On a handheld laser welder, the nozzle's distance from the lens sets the focus. This tube joins the nozzle to the gun's nose and makes that distance adjustable.

Datum: the nose's front face, on the beam's axis.
- The nose has an M12 x 0.75 thread through it, 19 mm long. Behind that is a 13 mm bore, and a window holder 37 mm behind the face.
- The nozzle screws in with M10 x 0.75, 6 mm long, and has a 13 mm shoulder. It is 28 mm long, and its tip belongs 92 mm ahead of the face.
- The adjustment is 8 mm either way, by hand, held by a 9 mm thick locknut against the face.
- The beam stays within a diameter of 8.1 mm. Argon flows with it.
- The tip is pressed with 30 N from any side. Heat and spatter.
- 400 a year.

Beam and thread leave little metal between them: a 9.2 mm bore gives the beam 0.55 mm all round, and the M12 thread's root is 11.1 mm. So I choose stainless 303, which is stiffer than brass or aluminium, stands spatter and cuts clean fine threads.

The worst case is the tube set 8 mm out. At the locknut's face the lever is 91 mm, so the stress is 30 x 91 / 70 mm³ = 39 MPa, far below yield.

The tube is 85 mm long. Its thread takes the first 40 mm and ends in a relief before a 13 mm shoulder. At the middle setting that shoulder stands 21 mm from the nose, so with the locknut there are 12 mm of travel inward. At 8 mm outward, 13 mm of thread still holds in the nose.

The front end is tapped M10 x 0.75, 8 mm deep, and its 13 mm outside matches the nozzle. Two flats 12 mm apart take a spanner when the nozzle sticks. Two shallow rings go round the barrel.

The model, in build123d:

```python
"""Focus tube. Threaded outside for focusing, and inside for the nozzle. The origin is at its shoulder."""

from math import cos, radians, tan
from build123d import *

TUBE_SPAN = (80, 165)
TUBE_SHOULDER = 122
FOCUS_THREAD = (12, 0.75)
BARREL_D, TUBE_BORE, NOZZLE_THREAD = 13, 9.2, (10, 0.75)  # the bore leaves the beam, at most 8.1 across, 0.55 or more all round
CUT = Mode.SUBTRACT


def pair(pitch, at=(0, 0)):
    return [(at[0] - pitch / 2, at[1]), (at[0] + pitch / 2, at[1])]


def pad(size, span, at=((0, 0),), r=0, on=Plane.XY, mode=Mode.ADD):
    """Rectangles with corner radius r, between two heights over a plane."""
    with BuildSketch(on.offset(span[0])) as sketch:
        with Locations(*at):
            RectangleRounded(size[0], size[1], r) if r else Rectangle(size[0], size[1])
    extrude(sketch.sketch, span[1] - span[0], dir=on.z_dir, mode=mode)


def rounded(points, radii):
    """Lines through the points, with an arc at each corner."""
    points = [Vector(p) for p in points]
    edges, here = [], points[0]
    for before, corner, after, r in zip(points, points[1:], points[2:], radii):
        come, go = (corner - before).normalized(), (after - corner).normalized()
        half = radians(come.get_angle(go)) / 2
        start, end = corner - come * r * tan(half), corner + go * r * tan(half)
        if (start - here).length > 1e-6:
            edges.append(Edge.make_line(here, start))
        if r:
            edges.append(Edge.make_three_point_arc(start, corner + (go - come).normalized() * r * (1 / cos(half) - 1), end))
        here = end
    return edges + [Edge.make_line(here, points[-1])]


def turned(profile, on=Plane.XY, mode=Mode.ADD):
    """A profile of (diameter, height) or (diameter, height, corner radius), revolved about a plane's normal."""
    points = [(p[0] / 2, 0, p[1]) for p in profile]
    face = Face(Wire(rounded(points + points[:1], [p[2] if len(p) > 2 else 0 for p in profile[1:]])))
    revolve(on * face, Axis(on.origin, on.z_dir), mode=mode)


start, end = TUBE_SPAN[0] - TUBE_SHOULDER, TUBE_SPAN[1] - TUBE_SHOULDER
d, socket = FOCUS_THREAD[0], NOZZLE_THREAD[0]
with BuildPart() as piece:
    turned([(TUBE_BORE, start), (d - 1, start), (d, start + 0.5), (d, -1.5), (d - 1, -1.5), (d - 1, 0), (BARREL_D, 0), (BARREL_D, end),
            (socket, end), (socket, end - 8), (TUBE_BORE, end - 8)])
    for mark in (10, 14):
        turned([(BARREL_D - 0.6, mark), (BARREL_D, mark), (BARREL_D, mark + 0.5), (BARREL_D - 0.6, mark + 0.5)], mode=CUT)
    pad((2, 10), (1.5, 8), pair(BARREL_D + 1), mode=CUT)  # spanner flats

result = piece.part
```
